- Rear radial bearing of a wrist spindle that rolls at up to 30 rpm, in both directions.
- Shaft: hard chromed, 34.96 mm finished.
- Held in an aluminium sleeve, 56 mm outside, flush with its rear face. There is room for a seat up to 41 mm across and 8 mm deep, before a vent slot and a seal groove.
- A standing thrust washer rests against the same rear face.
- Radial load about 1 kN, from 40 kg held in the jaws and the head's own weight.
- Runs in clean hydraulic oil at low pressure.
- 60 a year.

At 30 rpm the surface moves at only 55 mm/s, so a plain bush is enough and takes less room than rollers. Phosphor bronze runs well on chrome in oil.

Seven millimetres of length fits behind the seal groove. Less the chamfers, it bears 1000 / (35 × 6.4) = 4.5 MPa. The wall is 2 mm, for a 39 mm seat that stays clear of the vent.

The outside is turned 0.06 mm over the seat for a press fit. The aluminium around it gives by about a third of that, and the bore closes by the rest, about 0.04 mm. It is made 0.06 mm over 35. Pressed in, it comes back to about 35.02 and leaves 0.06 mm of running play, with no reaming inside the finished sleeve. That is within the 0.025 to 0.075 mm of an H7/f7 running fit. Bore and outside are turned in one chucking from cored bar.

CAD program (build123d, mm):

```python
"""Rear bush."""

from build123d import *

LEAD = 0.5  # lead-in chamfer
JOURNAL_D = 35
BUSH_D, BUSH_L, BUSH_TIGHT = 39, 7, 0.06  # press fit; the bore is made over by the same amount, and closes by about two thirds of it


def shaft(d, start, end, lead=LEAD):
    return [(d - 2 * lead, start), (d, start + lead), (d, end - lead), (d - 2 * lead, end)]


def hole(d, start, end, lead=LEAD):
    return [(d + 2 * lead, start), (d, start + lead), (d, end - lead), (d + 2 * lead, end)]


def half_section(outside, inside=None):
    inside = inside or [(0, outside[0][1]), (0, outside[-1][1])]
    with BuildSketch(Plane.XZ) as section:
        Polygon(*[(d / 2, z) for d, z in outside + inside[::-1]], align=None)
    return section.sketch


BUSH_OUT, BUSH_IN = shaft(BUSH_D + BUSH_TIGHT, 0, BUSH_L), hole(JOURNAL_D + BUSH_TIGHT, 0, BUSH_L, 0.3)

with BuildPart() as bush:
    revolve(half_section(BUSH_OUT, BUSH_IN), Axis.Z)

result = bush.part
```
